Each of the arm's two tubes carries a screwed-on sleeve that sets the arm's length. Your part locks that sleeve where it has been set, by hand, and keeps grit off the thread left bare behind it.

Take the sleeve's rear end face as datum and measure back along the tube. The tube's M48 × 1.5 thread is bare for 18 mm, then comes a 3 mm relief of 45.8 mm diameter, then plain tube of 49.96 mm. The sleeve's face is a ring from 48 to 54 mm. The collar goes on from the threaded end, before the sleeve.

There is 90 mm of free tube. Keep within 100 mm diameter, since the folded arm lies close over the deck. A shot pushes the sleeve back with up to 3.7 kN. Outdoor use; 40 a year.

A jam nut with a skirt does both jobs. The first 16 mm carries the M48 × 1.5 thread, which stays wholly on the 18 mm of bare thread. If the collar alone took the 3.7 kN, its thread would shear at about 3,700 / (π × 48 × 16) = 1.5 MPa, so 6061 is ample and saves weight against steel.

Behind the thread the bore opens to 50.5 mm for another 20 mm. This skirt slides over the plain tube with 0.27 mm to spare all round and hides the rest of the thread and the relief.

The outside is 64 mm, knurled for the hand, which leaves 8 mm of wall over the thread. It is turned from tube, knurled and parted off. The front edge has a 2.5 mm chamfer, and the collar still bears on the sleeve's whole face.

The model, in build123d:

```python
"""Root collar. Knurled; it locks a sleeve on its root tube, and its skirt covers the thread."""

from build123d import *

TUBE_D = 50
TUBE_THREAD = 48
LOCK_D, LOCK_LENGTH = 64, 36


def profile(*corners, plane=Plane.XY):
    """A closed outline. A third number rounds that corner, or chamfers it if it is negative."""
    points = [c[:2] for c in corners]
    area = sum(a[0] * b[1] - a[1] * b[0] for a, b in zip(points, points[1:] + points[:1]))
    with BuildSketch(plane) as sketch:
        Polygon(*(points if area > 0 else points[::-1]), align=None)
        for u, v, size in (c for c in corners if len(c) == 3):
            corner = sketch.vertices().sort_by_distance((u, v, 0))[0]
            fillet(corner, size) if size > 0 else chamfer(corner, -size)
    return sketch.sketch


def half_section(*corners):
    """The (radius, z) outline of a round piece."""
    return profile(*corners, plane=Plane.XZ)


LOCK_THREAD = 16

skirt = TUBE_D / 2 + 0.25
with BuildPart() as collar:
    revolve(half_section((TUBE_THREAD / 2, 0), (LOCK_D / 2, 0, -2.5), (LOCK_D / 2, LOCK_LENGTH, -1), (skirt, LOCK_LENGTH, -0.5), (skirt, LOCK_THREAD), (TUBE_THREAD / 2, LOCK_THREAD)), Axis.Z)

result = collar.part
```
